- Job: carries the rating data of a 24 V laboratory robot, where a person standing in front can read it.
- Neighbour: a flat, upright aluminium panel, 164 mm wide and 128 mm high, at the robot's front. The plate lies flat on it.
- Position, from the panel's middle: the plate's centre is 45 mm to the right and 14 mm down.
- Room about that centre: 70 mm wide and 98 mm high, so that it stays on the panel.
- The panel's face must not be drilled.
- Load: none but its own weight and wiping with a damp cloth.
- Indoors, at room temperature.
- Needed: one a year. The text is marked later, by others.

The plate only has to stay flat, legible and in place, so it is a plain blank. I cut it by laser from 1 mm 5052 sheet: the panel behind it gives the stiffness, and thicker metal would add nothing. The centre lies 37 mm from the panel's right edge and 50 mm from its lower one, which suits an upright format. At 42 x 90 mm it leaves 16 mm of panel at the right and 5 mm below.

Since the panel may not be drilled, the plate has no holes and is glued over its whole back. Its corners are rounded to 2 mm, so that a cloth does not catch and lift them. A 10 micrometre anodised layer protects the face against wiping. One piece a year justifies no stamping tool.

The model, in CadQuery:

```python
"""Rating plate. Its origin is in the middle of its back, 45 mm to the right of the panel's middle and 14 mm below it; Y is up, and Z points toward the reader."""

import cadquery as cq

RATING_PLATE = (42, 90, 1)

size = RATING_PLATE

plate = (
    cq.Workplane("XY")
    .box(size[0], size[1], size[2], centered=(True, True, False))
    .edges("|Z")
    .fillet(2)
)

result = plate
```
